A toy car's gear motor needs the half of its case that lies away from the wheel. The datum is the output axis in the joint plane, x toward the motor and z toward the wheel. A 2 mm axle pin turns at x 0, from z -7.9 upward, under about 1 N; the gear on it starts at z -0.6 and has 8 mm radius. A fixed 2 mm pin stands at x 11.15 from z -8.2, and its lowest gear, 7 mm in radius, must rest at z -5.5. The motor's face lies at x 25.8; the motor is 20 mm across and 15 over its flats, with a 6 mm nose. An elastic strap with a 7 mm wide window pulls it in, at x 31.3. The other half has 1.6 mm locating holes at x -8.3, y ±8.3 and x 23.9, y ±9.2, and 2 mm tapping screws at x 23, y ±5.5. Brackets use 3 mm holes at x 20.6, y ±8.75. Output: 100,000 a year.

ABS suits a case that must hold its pins true, take tapping screws and be moulded in large numbers. The tool opens along the pins, so every boss and hole is formed without a slide.

The shell is 9.5 mm deep with 1.3 mm walls. A 4.6 mm boss at the output axis bears the turning pin in a 2.2 mm bore over some 7 mm. Its top stands at z -0.75, which leaves the gear 0.15 mm of play. The second boss ends at z -5.5 and is the gear's seat; its 1.97 mm bore grips the fixed pin.

Four pegs, 1.6 mm thick and 2 mm high, locate the other half, and 1.5 mm pilots take the screws. The neck surrounds half the motor with 0.1 mm of room. On it stands a 6 mm wide lug for the strap, whose lip is formed through a window in the neck. A pierced tab stands at the closed end.

The model, in CadQuery:

```python
"""Inner half. Lies below the seam, with the axle pin's bearing, the middle pin's seat and the four pegs."""

from math import radians, tan
import cadquery as cq

DRAFT = 0.6
SLOPE = tan(radians(DRAFT))
BOX_REAR, BOX_FRONT, BOX_H, BOX_R = -11.2, 25.8, 22.5, 4
HALF_DEPTH, BOX_WALL = 9.5, 1.3
ROOM_DEPTH = HALF_DEPTH - BOX_WALL
NECK_END, NECK_R, NECK_FLAT = 37.3, 11.2, 8.6
TAB_L, TAB_W, TAB_HOLE_D = 5, 5, 2.8
TAB_T_INNER = 0.9
CROSS_HOLE_D, CROSS_HOLE_AT = 3, (20.6, 8.75)  # the TT gear motor's mounting holes, 17.5 apart
BOX_SCREW_AT = (23, 5.5)
BOX_SCREW_PILOT_D = 1.5
REAR_PEG_AT, FRONT_PEG_AT = (-8.3, 8.3), (23.9, 9.2)
PEG_D = 1.6
PEG_H = 2
BOSS_D, PEG_BOSS_D, SCREW_BOSS_D = 4.6, 3.6, 5.1
HOOK_X, HOOK_POST, HOOK_LIP, HOOK_W = 31.3, 1.8, 1.4, 6
HOOK_UNDER, HOOK_TOP = 9.8, 10.9
MODULE = 0.5
PINION_TEETH = 15
GEAR_TEETH = 30
PIN_D = 2
PIN_SEAT_D = 1.97
RUNNING_PLAY, END_PLAY = 0.2, 0.15
GEAR_BORE_D = PIN_D + RUNNING_PLAY
MIDDLE_X = MODULE * (PINION_TEETH + GEAR_TEETH) / 2 - RUNNING_PLAY / 2  # the load pushes the gears apart on their pins
CROWN_SEAT_Z = -5.5  # the mesh holds the crown gear on this boss, which sets how deep its teeth engage
SECOND_Z = -0.6
MOTOR_R = 10
MOTOR_FLAT = 7.5
NOSE_D = 6
NOSE_L = 1.6


def mirrored_pair(x, y):
    return [(x, y), (x, -y)]


def cored_hole(diameter, depth):
    """A hole that rises from z = 0 and narrows by the draft, to its diameter at the far end."""
    return cq.Solid.makeCone(diameter / 2 + depth * SLOPE, diameter / 2, depth)


def box_outline(inset=0.0):
    rear, front, side = BOX_REAR + inset, BOX_FRONT - inset, BOX_H / 2 - inset
    return (
        cq.Sketch()
        .polygon([(rear, -side), (front, -side), (front, side), (rear, side), (rear, -side)])
        .vertices("<X")
        .fillet(BOX_R - inset)
    )


def cradle(radius, flat, start, end):
    """Half of the motor's section along x, with draft on both ends."""
    cylinder = cq.Workplane("XY").cylinder(4 * end, radius).rotate((0, 0, 0), (0, 1, 0), 90)
    return (
        cq.Workplane("XZ")
        .polyline([(start, 0), (end, 0), (end - flat * SLOPE, flat), (start + flat * SLOPE, flat)])
        .close()
        .extrude(radius + 1, both=True)
        .intersect(cylinder)
    )


def gear_room():
    """The hollow of a half, round its corner bosses."""
    room = (
        cq.Workplane("XY")
        .placeSketch(box_outline(BOX_WALL))
        .extrude(ROOM_DEPTH, taper=DRAFT)
        .faces(">Z")
        .edges()
        .fillet(0.5)
    )
    for place, diameter in ((REAR_PEG_AT, PEG_BOSS_D), (FRONT_PEG_AT, SCREW_BOSS_D), (CROSS_HOLE_AT, SCREW_BOSS_D), (BOX_SCREW_AT, SCREW_BOSS_D)):
        boss = cq.Solid.makeCone(diameter / 2, diameter / 2 + ROOM_DEPTH * SLOPE, ROOM_DEPTH)
        for x, y in mirrored_pair(*place):
            room = room.cut(cq.Workplane(obj=boss.moved(cq.Location((x, y, 0)))))
    return cq.Workplane(obj=max(room.solids().vals(), key=lambda solid: solid.Volume()))


def half_shell(tab_thickness):
    """What both halves share, from the seam at z = 0 up: walls, neck, strap hook, tab and cross holes."""
    nose = (
        cq.Workplane("XY")
        .cylinder(2 * NOSE_L, NOSE_D / 2 + 0.05)
        .rotate((0, 0, 0), (0, 1, 0), 90)
        .translate((BOX_FRONT, 0, 0))
    )
    shell = (
        cq.Workplane("XY")
        .placeSketch(box_outline())
        .extrude(HALF_DEPTH, taper=DRAFT)
        .faces(">Z")
        .edges()
        .fillet(0.4)
        .union(cradle(NECK_R, NECK_FLAT, BOX_FRONT - BOX_WALL, NECK_END))
        .cut(gear_room())
        .cut(cradle(MOTOR_R + 0.1, MOTOR_FLAT + 0.1, BOX_FRONT - MOTOR_FLAT * SLOPE, NECK_END + 1))
        .cut(nose)
    )
    # The hook's front is a ramp for the strap; its lip is moulded through a window in the neck
    hook = (
        cq.Workplane("XZ")
        .polyline([(HOOK_X, NECK_FLAT), (HOOK_X + HOOK_POST + 1, NECK_FLAT), (HOOK_X + HOOK_POST - 1, HOOK_TOP), (HOOK_X - HOOK_LIP, HOOK_TOP),
                   (HOOK_X - HOOK_LIP, HOOK_UNDER), (HOOK_X, HOOK_UNDER)])
        .close()
        .extrude(HOOK_W / 2, both=True)
    )
    shell = shell.union(hook).cut(hook_window())
    tab_hole = cq.Workplane("XY").moveTo(BOX_REAR - TAB_L / 2, 0).circle(TAB_HOLE_D / 2).extrude(tab_thickness)
    tab = (
        cq.Workplane("XY")
        .moveTo(BOX_REAR - TAB_L / 2 + 0.25, 0)
        .rect(TAB_L + 0.5, TAB_W)
        .extrude(tab_thickness)
        .edges("|Z")
        .fillet(0.4)
        .cut(tab_hole)
    )
    shell = shell.union(tab)
    for x, y in mirrored_pair(*CROSS_HOLE_AT):
        hole = cored_hole(CROSS_HOLE_D, HALF_DEPTH).moved(cq.Location((x, y, 0)))
        shell = shell.cut(cq.Workplane(obj=hole))
    return shell


def hook_window():
    return cq.Workplane("XY", origin=(HOOK_X - HOOK_LIP - 0.3, 0, MOTOR_FLAT - 1)).box(
        HOOK_LIP + 0.3, HOOK_W + 0.6, HOOK_UNDER - MOTOR_FLAT + 1, centered=(False, True, False)
    )


half = half_shell(TAB_T_INNER).rotate((0, 0, 0), (1, 0, 0), 180)
for x, top, bore in ((0, SECOND_Z - END_PLAY, GEAR_BORE_D), (MIDDLE_X, CROWN_SEAT_Z, PIN_SEAT_D)):
    boss = (
        cq.Workplane("XY", origin=(x, 0, -ROOM_DEPTH))
        .circle(BOSS_D / 2)
        .extrude(ROOM_DEPTH + top, taper=DRAFT)
        .faces(">Z")
        .workplane()
        .cskHole(bore, bore + 0.6, 90, ROOM_DEPTH + top)
    )
    half = half.union(boss)

pegs = (
    cq.Workplane("XY")
    .pushPoints(mirrored_pair(*REAR_PEG_AT) + mirrored_pair(*FRONT_PEG_AT))
    .circle(PEG_D / 2)
    .extrude(PEG_H)
)
half = half.union(pegs).faces(">Z").edges().chamfer(0.3)

for x, y in mirrored_pair(*BOX_SCREW_AT):
    pilot = cq.Workplane(obj=cored_hole(BOX_SCREW_PILOT_D, ROOM_DEPTH))
    half = half.cut(pilot.rotate((0, 0, 0), (1, 0, 0), 180).translate((x, y, 0)))
half = (
    half.copyWorkplane(cq.Workplane("XY"))
    .pushPoints(mirrored_pair(*BOX_SCREW_AT))
    .cskHole(BOX_SCREW_PILOT_D, BOX_SCREW_PILOT_D + 0.7, 90, 0.5)
)

result = half
```
